- Closes the battery opening in the floor of a serving robot and carries the battery. A caretaker opens it with hand tools. 4,000 a year.
- Datum: centre of the opening; x across, y along the robot.
- Opening: 84 × 199 mm in a flat cast underside, 28 above the ground. Threads M5 lie above the floor at x ±58, y ±66.
- Casters: swivel axes at x ±70, y 146 and x ±65, y −156. At the hatch's height their wheels sweep a radius of 44.
- Drive wheel openings begin at x ±75.
- Keep 20 mm of ground clearance, fasteners included.
- Load: 3.4 kg on a foam pad, plus knocks from door strips and mop water.

This can stay a flat plate. It covers the 84 × 199 opening with an outline of 136 × 209, which reaches past the screws and ends 7 short of the wheel openings.

The corners need care. A square one would lie 41.5 from a front caster's axis, inside the 44 that the wheel sweeps. I cut all four off at a slant, which moves the edge out to 51. The plate stays symmetrical, so it fits either way round.

The battery's 33 N hardly stresses 2.5 mm steel; the thickness is there for knocks from below. It puts the underside 25.5 above the ground, and low button heads keep nearly 23. Four 5.5 mm holes take M5 screws.

One flat piece per robot doesn't justify a die, so it is laser cut, tumbled to take off the burr, and zinc plated.

CAD program (build123d, mm):

```python
"""Battery hatch."""

import math
from build123d import *

CUT = Mode.SUBTRACT
SIDES = (-1, 1)


def pairs(*spots):
    """Each spot on the left and on the right."""
    return [(side * x, *rest) for x, *rest in spots for side in SIDES]


SHEET = 2.5
CLEAR = {3: 3.4, 4: 4.5, 5: 5.5, 6: 6.6}  # ISO 273 medium
STRAP_X = 58
HATCH, HATCH_SCREWS = (136, 209), pairs((STRAP_X, -66), (STRAP_X, 66))


def outline(corners):
    """A face from corners (x, y) or (x, y, radius)."""
    if sum(a[0] * b[1] - a[1] * b[0] for a, b in zip(corners, [*corners[1:], corners[0]])) < 0:
        corners = corners[::-1]
    points, turns = [Vector(c[0], c[1]) for c in corners], []
    for k, here in enumerate(points):
        r = corners[k][2] if len(corners[k]) > 2 else 0
        a, b = (points[k - 1] - here).normalized(), (points[(k + 1) % len(points)] - here).normalized()
        half = math.acos(max(-1, min(1, a.dot(b)))) / 2
        turns.append([here + a * (r / math.tan(half)), here + (a + b).normalized() * (r / math.sin(half) - r), here + b * (r / math.tan(half))] if r else [here])
    edges = []
    for turn, following in zip(turns, [*turns[1:], turns[0]]):
        edges += [Edge.make_three_point_arc(*turn)] if len(turn) > 1 else []
        edges += [Edge.make_line(turn[-1], following[0])] if (turn[-1] - following[0]).length > 1e-6 else []
    return Face(Wire(edges))


def symmetric(corners):
    """A face from the corners of its right half."""
    return outline([*corners, *((-c[0], *c[1:]) for c in corners[::-1] if c[0])])


with BuildPart() as hatch:
    with BuildSketch():
        add(symmetric([(40, -HATCH[1] / 2, 8), (HATCH[0] / 2, 24 - HATCH[1] / 2, 8), (HATCH[0] / 2, HATCH[1] / 2 - 24, 8), (40, HATCH[1] / 2, 8)]))
        with Locations(HATCH_SCREWS):
            Circle(CLEAR[5] / 2, mode=CUT)
    extrude(amount=SHEET)

result = hatch.part
```
